Tiller blade, the hand whose tip points to the machine's right; 1,200 a year.

Radii are from the rotor's axis. The blade slides into a flat socket, 28.6 by 5.6 inside, which ends at 63. One M10 bolt crosses it at 47. The rotor tube's corner reaches 18.5. The tip should cut at a radius of 160 or a little more, and reach at least 25 to the side, as the next ring of blades is 80 away. Nothing may pass 175, or it could strike the tracks.

The rotor turns at 300 r/min, always the same way: the blades go down in front and move rearward through the soil. A jam puts 1.1 kN on the tip before the drive slips. The soil is abrasive and has stones. Roots and string should slide off. Growers change blades themselves.

Wear asks for hard steel and stones for tough steel, so I take 42CrMo4, hardened to about 48 HRC and tempered. It is laser-cut from annealed 5 mm plate and bent while soft. That needs no forging dies, which 1,200 a year would hardly repay.

The shank is 28 mm wide and fits the socket with 0.3 mm on each side. The socket's walls take the bending, so one 10.5 mm bolt hole is enough. The root stops at a radius of 20 mm, clear of the tube.

The leading edge curves back on an 82 mm radius, so that roots slide outward. The tip is then bent aside by 50° over a 20 mm inner radius and reaches about 30 mm from the blade's middle. The edge is ground at 22° and keeps a 1 mm land, as a sharper one would chip. In the middle of the bend, where two straight passes meet, the land grows to about 3 mm. It does so too over the last 30 mm before the socket, where the wheel runs out straight.

In a jam the shank sees 1.1 kN × 0.111 m = 122 N·m in its own plane at the socket's mouth, or about 190 MPa. The tip stands 30 mm aside, which adds up to 20 N·m of sideways bending and brings the corners to about 360 MPa. It also twists the shank by about 26 N·m, or 125 MPa of shear on the flat faces. Taken together, the worst spot lies just inside a corner, at about 375 MPa. Steel of 48 HRC takes that.

The part in CadQuery (millimetres):

```python
"""Right blade."""

import math
import cadquery as cq


def polar(radius, angle, about=(0, 0)):
    return (about[0] + radius * math.cos(math.radians(angle)), about[1] + radius * math.sin(math.radians(angle)))


CLOSE_M10 = 10.5  # close clearance hole
SOCKET_R = (10.5, 63)
BLADE_BOLT_R = 47
BLADE, BLADE_SHANK, BLADE_ROOT, BLADE_CENTRE, BLADE_SWEEP, BLADE_WIDTH = 5, 28, 20, (58, -68), 82, 38
BLADE_BEND, BLADE_BEND_ANGLE, BLADE_TIP, TIP_TAPER, BEVEL_ANGLE, BEVEL_LAND, BEVEL_FROM = 20, 50, 26, 25, 22, 1, 65

BLADE_EDGE_X = BLADE_CENTRE[0] + BLADE_SWEEP
BEVEL_RUN = 40  # the wheel runs out this far along the edge's tangent


def make_left_blade():
    """Flat on z = 0, the tip bent up, the leading edge ground from below."""
    half, (cx, cy), back = BLADE_SHANK / 2, BLADE_CENTRE, BLADE_EDGE_X - BLADE_WIDTH
    fold_z = BLADE + BLADE_BEND
    fold = ((0, cy, fold_z), (-1, cy, fold_z))
    slope = math.tan(math.radians(BEVEL_ANGLE))
    wedge = [(1, BLADE - BEVEL_LAND + slope), (1, -1), (-(BLADE - BEVEL_LAND + 1) / slope, -1)]  # (outward, z)

    def radial(angle):
        return cq.Plane(
            origin=(*polar(BLADE_SWEEP, angle, BLADE_CENTRE), 0),
            xDir=(*polar(1, angle), 0),
            normal=(*polar(1, angle - 90), 0),
        )

    # the inner edge leaves the bend along +y and curves in to the shank
    neck = (SOCKET_R[1] + 1, -half)
    run, rise = back - neck[0], neck[1] - cy
    inner_r = (run**2 + rise**2) / (2 * run)
    inner_mid = polar(inner_r, math.degrees(math.atan2(run, rise)), (back - inner_r, cy))

    blade = (
        cq.Workplane("XY")
        .moveTo(*neck)
        .lineTo(BLADE_ROOT, -half)
        .lineTo(BLADE_ROOT, half)
        .lineTo(cx, half)
        .threePointArc(polar(BLADE_SWEEP, 45, BLADE_CENTRE), (BLADE_EDGE_X, cy))
        .lineTo(back, cy)
        .threePointArc(inner_mid, neck)
        .close()
        .moveTo(BLADE_BOLT_R, 0)
        .circle(CLOSE_M10 / 2)
        .extrude(BLADE)
    )
    bend = (
        cq.Workplane("XZ", origin=(0, cy, 0))
        .polyline([(back, 0), (BLADE_EDGE_X, 0), (BLADE_EDGE_X, BLADE), (back, BLADE)])
        .close()
        .revolve(BLADE_BEND_ANGLE, (0, fold_z), (-1, fold_z))
    )
    tip_x = BLADE_EDGE_X - BLADE_TIP * math.tan(math.radians(TIP_TAPER))
    tip = (
        cq.Workplane("XY")
        .polyline([(back, cy), (back, cy - BLADE_TIP), (tip_x, cy - BLADE_TIP), (BLADE_EDGE_X, cy)])
        .close()
        .extrude(BLADE)
        .rotate(*fold, BLADE_BEND_ANGLE)
    )
    blade = blade.union(bend).union(tip)

    # leading edge bevel
    blade = blade.cut(cq.Workplane(radial(BEVEL_FROM)).polyline(wedge).close().extrude(-BEVEL_RUN))
    blade = blade.cut(
        cq.Workplane(radial(0)).polyline(wedge).close().revolve(BEVEL_FROM, (-BLADE_SWEEP, 0), (-BLADE_SWEEP, 1))
    )
    blade = blade.cut(cq.Workplane(radial(0)).polyline(wedge).close().extrude(BEVEL_RUN))
    for taper in (0, TIP_TAPER):
        blade = blade.cut(
            cq.Workplane("XZ")
            .polyline(wedge)
            .close()
            .extrude(BEVEL_RUN, both=True)
            .rotate((0, 0, 0), (0, 0, 1), -taper)
            .translate((BLADE_EDGE_X, cy, 0))
            .rotate(*fold, BLADE_BEND_ANGLE)
        )
    return blade


result = make_left_blade().mirror("XY")
```
